The service hatch of a floating drone must keep out the sea, to about a metre of water, where it lies on a ledge in the deck. Measured from the hatch's centre, the ledge runs between an outer wall (radius 219.2 mm, cut flat at x = ±127.4) and an opening (radius 198.2, flat at ±106.4); the hatch's own edge lies 1.5 inside the wall. Twenty-eight M3 screws draw it down onto round stops, 8 mm across, that hold the faces 1.6 mm apart: at radius 208.2, 4.8, 10.6, 16.4, 22.2 and 28° to each side of both ends of the y axis, and at x = ±116.4, y = ±45 and ±135. The hatch is printed and not perfectly flat, it is opened only for service, and 24 are needed a year.

The seal has to close a fixed 1.6 mm gap under small screws on printed faces, so it must be soft. Closed-cell foam 2.5 mm thick is squeezed by 36% when the hatch meets its stops; solid rubber squeezed that far would bend the hatch between screws. The foam takes up no water through its cells.

The band is 18 mm wide, from 2 to 20 mm inside the ledge's outer wall, so it stays under the hatch and does not hang into the opening. Holes of 8.4 mm clear the stops and leave 4.8 mm of unbroken foam on each side, so water that comes down a screw still meets a seal.

It is laser cut in one piece from sheet. There is no joint to leak, and no cutting die to pay for at 24 a year.

The model, in build123d:

```python
"""Hatch gasket."""

import math
from build123d import *

PRINT_PLAY = 0.4  # on the diameter, round a printed stop
FOAM_T = 2.5
STOP_D = 8
EAVES_Z, EAVES_R, EAVES_HALF = 37, 288, 186
CROWN_Z, CROWN_R, CROWN_HALF = 101, 125, 47
SEAM_Z, SEAM_GAP = 64, 1.5  # hatch and deck each stray by 0.7 a side
LEDGE_W = 21
HATCH_SCREW_IN = 11
HATCH_SCREW_FIRST = 4.8
HATCH_SCREW_STEP = 5.8
HATCH_SCREW_PITCH = 90


def polar(radius, angle):
    return radius * math.cos(math.radians(angle)), radius * math.sin(math.radians(angle))


def seam_size(inset=0):
    """Radius and half width of the lid at the hatch's seam."""
    share = (SEAM_Z - EAVES_Z) / (CROWN_Z - EAVES_Z)
    return EAVES_R + (CROWN_R - EAVES_R) * share - inset, EAVES_HALF + (CROWN_HALF - EAVES_HALF) * share - inset


HATCH_SCREWS = [polar(seam_size(HATCH_SCREW_IN)[0], end + way * (HATCH_SCREW_FIRST + k * HATCH_SCREW_STEP)) for end in (90, 270) for way in (-1, 1) for k in range(5)] + [
    (side * seam_size(HATCH_SCREW_IN)[1], (k + 0.5) * HATCH_SCREW_PITCH) for side in (-1, 1) for k in range(-2, 2)]


def barrel(radius, half, corner=0, z=0):
    """A circle cut flat at both sides: the plan of hull and lid."""
    with BuildSketch(Plane.XY.offset(z)) as plan:
        Circle(radius)
        Rectangle(2 * half, 3 * radius, mode=Mode.INTERSECT)
        if corner:
            fillet([v for v in plan.vertices() if abs(v.Y) > 1], corner)
    return plan.sketch


def band(outside, inside, screws):
    """A gasket that runs round hull or hatch."""
    with BuildSketch() as face:
        add(outside)
        add(inside, mode=Mode.SUBTRACT)
        with Locations(*screws):
            Circle((STOP_D + PRINT_PLAY) / 2, mode=Mode.SUBTRACT)
    return face.sketch


outline = band(barrel(*seam_size(SEAM_GAP + 0.5), 1), barrel(*seam_size(LEDGE_W - 1), 1), HATCH_SCREWS)
thickness = FOAM_T

with BuildPart() as blank:
    extrude(outline, amount=thickness, dir=(0, 0, 1))

result = blank.part
```
